Where each arm of a spray drone enters the body, rain and spray mist must be kept out of the gap round the arm's tube.

The tube is 30 mm outside and passes through a plastic wall 2.5 mm thick, which is 1° off square to it: the wall leans outwards towards its top. Take the wall's outer face at the tube's axis as zero, outwards positive. The hole is 40.6 mm across at the outer face and narrows to 38.2 mm at the inner one. The tube is clamped inside the body, so it hardly moves in the hole, but it may sit a few tenths of a millimetre off centre.

The arm is pushed in from outside as a finished unit, and your piece must already be on its tube. A hinge 38 mm across begins on the tube 23.5 mm outside the wall. Sunlight, 0 to 40 °C. 6,000 pieces a year, four to a drone.

The seal rides in on the tube, so it has to grip the tube first and then close the hole as the arm goes home. I press it as one ring in EPDM, which stands sun, ozone and water.

Its bore is 29.6 mm, so it is stretched by 0.4 mm over the tube and stays where it is pushed. The grip is 7 mm long. A neck of 38.2 mm enters the hole; stretched on the tube it grows by about 0.3 mm and presses into the narrow inner end. It reaches 2 mm past the wall. The hole's own taper leads it in.

Outside, a flange of 52 mm lies against the wall and overlaps the 40.6 mm hole by almost 6 mm all round, which covers a tube that sits off centre. That is needed: the neck is squeezed by only 0.15 mm at the left and right, and by next to nothing at the top. There the leaning wall's inner face lies 0.33 mm further out, where the tapered hole is 0.16 mm larger in radius; at the bottom the squeeze is 0.3 mm instead. A tube that sits 0.3 mm low thus leaves the neck about 0.3 mm clear of the hole at the top, and there the flange alone keeps the water out. The wall's lean of 1° makes 0.9 mm across the flange, so the ring must be pressed home by thumb all round until it lies flat; the soft ring tilts that much on the tube. The flange is 2.4 mm thick with a raised rim. In all the ring stands 5 mm out from the wall, well short of the hinge.

The part in build123d (millimetres):

```python
"""Root ring. Closes the shell round the root tube; its neck is stretched into the shell's hole.
z points outwards along the tube; z = 0 lies 0.5 mm inside the wall's outer face."""

from build123d import *

TUBE_D = 30
RING_D, RING_HOLE = 52, 38


def outline(points, plane=Plane.XY, radius=0):
    """A polygon on a plane, facing along its normal."""
    area = sum(a[0] * b[1] - b[0] * a[1] for a, b in zip(points, [*points[1:], points[0]]))
    with BuildSketch(plane) as shape:
        Polygon(*(points if area > 0 else points[::-1]), align=None)
        if radius:
            fillet(shape.vertices(), radius)
    return shape.sketch


def turn(profile, plane=Plane.XZ, mode=Mode.ADD, arc=360):
    """Revolves (radius, height) points about the plane's upright axis."""
    revolve(outline(profile, plane), Axis(plane.origin, plane.y_dir), arc, mode=mode)


rim, hole, tube = RING_D / 2, RING_HOLE / 2, TUBE_D / 2 - 0.2
with BuildPart() as ring:
    turn([(tube, -4), (hole + 0.1, -4), (hole + 0.1, 0.6), (rim, 0.6), (rim, 4), (rim - 1.2, 5.5), (rim - 3.3, 5.5), (rim - 4.5, 3), (tube, 3)])

result = ring.part
```
